A motor inverter in our carrier's closed hull has no airflow. Its heat has to leave through the hull's 5 mm steel side wall, which is cooled by the air outside. Design what goes between the two.

- Inverter: base 100 x 170 mm with a 6 mm flange, 1.3 kg, four M4 screws at ±40 and ±78 mm from its centre.
- Wall: flat and bare on the inside. It may not be pierced, as the hull keeps water out.
- Fitting: inverter and plate go in together. The only access for a driver is a round opening of 170 mm in the opposite wall, centred on the inverter.
- Depth: no more than 12 mm, as the motor's tail comes close.

Both faces can have thermal paste. The machine shakes on rough ground. 300 a year.

Steel conducts heat poorly sideways, so the inverter needs a spreader before its heat enters the wall. An 8 mm plate of aluminium 5052 does that. At 134 x 180 mm it touches 238 cm² of wall, against the 170 cm² of the inverter's own base.

The wall can't be drilled, so the plate hangs on four M5 studs welded to it, through 8 mm holes at ±59 and ±40 mm. That's 71 mm from the centre, inside the 85 mm radius of the opening, so a driver reaches every nut. It's also far enough out for the nuts to clear the inverter's base.

The holes are that wide because of the studs' feet. An M5 weld stud has a collar there, about 6.5 mm across and up to 1.4 mm high, which in a 6.5 mm hole could hold the plate that far off the wall. An M5 nut's seat, about 7 mm across, would barely cover even that smaller hole, and would sink into the aluminium. So each nut has a steel washer of 5.3 x 15 x 1.2 mm under it, whose edge stays 1.5 mm clear of the inverter's base. Plate, washer and lock nut take 16 mm, so the hull's designer is asked for studs 20 mm long.

The inverter is screwed to the plate beforehand, into M4 threads. A 12 mm screw goes 6 mm into the 8 mm plate, and so never pushes it off the wall. The blank is laser-cut, then drilled and tapped.

The part in OpenSCAD (millimetres):

```openscad
// Heat plate. Spreads the inverter's heat into the hull's outer skin; both faces are laid in thermal paste.

$fn = 96;

heat_plate = [134, 180, 8];
heat_plate_studs = [for (x = [-59, 59], y = [-40, 40]) [x, y]];  // a driver reaches them through the drive's opening
inverter_screws = [for (x = [-40, 40], y = [-78, 78]) [x, y]];
corner_r = 6;
eps = 0.01;


module circles(places, d) {
    for (p = places)
        translate(p) circle(d = d);
}


module oblong(size, r) {
    offset(r = r)
        square([size[0] - 2 * r, size[1] - 2 * r], center = true);
}


difference() {
    linear_extrude(heat_plate[2]) oblong(heat_plate, corner_r);
    translate([0, 0, -eps]) linear_extrude(heat_plate[2] + 2 * eps) {
        circles(heat_plate_studs, 8);  // clears the collars at the studs' feet; each nut has a large washer
        circles(inverter_screws, 4);
    }
}
```
